- Joins the torso of a humanoid robot to the turning output of its waist drive.
- Datum: waist axis, output face at z = 0; x forward, z up.
- Below, the drive's output: a pilot of 30 mm standing 2 mm high, eight M5 threads on a 41 mm circle starting 22.5° from x, and a 3 mm dowel at x = −20.5.
- A 6 mm cable comes up through the centre and must not chafe.
- Left and right, two upright aluminium walls 6 mm thick, inner faces at y = ±46. They carry everything above.
- Covers leave 60 mm behind the axis and 45 mm ahead of it. A shelf begins at z = 28.
- Loads: 300 N m about y when both hips push together, shared by the two walls; 52 N m about z.
- Dry indoor use. 300 a year.

The 300 N m has to turn a corner, from a flat output into two upright walls. I carry it on dowels in the plate's edges, so it doesn't depend on screw friction. Each side has two 6 mm dowels 66 mm apart: 150 / 0.066 = 2.3 kN each, or 80 MPa in shear. Four M5 screws between them pull the wall tight.

Those edge holes set the thickness. In 12 mm of 6061-T6, an M5 thread keeps 3.5 mm of metal on either side. The same thickness lets the eight output screws sink 5 mm, flush with the top, and still clamp 7 mm.

The 80 mm long blank is laser-cut with 0.6 mm of stock on both bearing edges, which are then milled to 92 mm apart. The mill also makes the 30 mm pilot bore and a 23 mm cable opening. The locating hole on the output circle is eased to 3.1 mm, because the pilot already centres the plate.

The model, in FreeCAD:

```python
"""Waist plate."""

import math

import FreeCAD as App
import Part
from FreeCAD import Vector

LEAD = 0.4
PITCH = 0.8
CLEAR = 5.5
HEAD = 8.5  # ISO 4762
DOWEL_L = 8
DOWEL_EASED = 3.1
OUT = (8, 5, 41)  # screws into the output: count, thread, circle
GRIP = 2 * OUT[1] - 3  # what the output screws clamp of a link
PILOT = 30
PILOT_H = 2
FRAME_Y = 46
PLATE_T = 6
BASE_T = 12
BASE_X = (-50, 30)
BASE_SCREWS = (-31, -17, -3, 11)
BASE_DOWELS, BASE_DOWEL = (-43, 23), (6, 20)  # they carry the hips' torque from the waist plate into the side plates
TAP_DEPTH = 11.5

UP = Vector(0, 0, 1)


def drilled(d, depth, point, way):
    """A hole from point along way, with the drill's point beyond its depth."""
    r = d / 2
    tip = Part.makeCone(r, 0, r * math.tan(math.radians(20)), point + way * depth, way)
    return Part.makeCylinder(r, depth, point, way).fuse(tip)


def output_cuts():
    """On the side that meets a module's output: its pilot, dowel hole, screw holes, and a way for the cable."""
    count, _, circle = OUT
    cuts = [
        Part.makeCylinder(PILOT / 2, PILOT_H + 0.3),
        Part.makeCone(PILOT / 2 + LEAD, PILOT / 2, LEAD),
        Part.makeCylinder((PILOT - 7) / 2, BASE_T),
        drilled(DOWEL_EASED, DOWEL_L - 2, Vector(-circle / 2, 0, 0), UP),
    ]
    for k in range(count):
        angle = math.radians(180 / count + 360 * k / count)
        x, y = circle / 2 * math.cos(angle), circle / 2 * math.sin(angle)
        cuts.append(Part.makeCylinder(CLEAR / 2, BASE_T, Vector(x, y, 0)))
        cuts.append(Part.makeCylinder((HEAD + 1) / 2, BASE_T - GRIP, Vector(x, y, GRIP)))
    return cuts


def edge_cuts():
    """Dowel holes and threads in the two edges that the side plates bear on."""
    cuts = []
    d, length = BASE_DOWEL
    thread = OUT[1]
    for side in (1, -1):
        inward = Vector(0, -side, 0)
        for x in BASE_DOWELS:
            cuts.append(drilled(d, length - PLATE_T + 1.5, Vector(x, side * FRAME_Y, BASE_T / 2), inward))
        for x in BASE_SCREWS:
            point = Vector(x, side * FRAME_Y, BASE_T / 2)
            cuts.append(drilled(thread - PITCH, TAP_DEPTH + 3 * PITCH, point, inward))
            cuts.append(Part.makeCylinder(thread / 2, TAP_DEPTH, point, inward))
    return cuts


part = Part.makeBox(BASE_X[1] - BASE_X[0], 2 * FRAME_Y, BASE_T, Vector(BASE_X[0], -FRAME_Y, 0))
for cut in output_cuts() + edge_cuts():
    part = part.cut(cut)

result = part.removeSplitter()
Part.show(result)
```
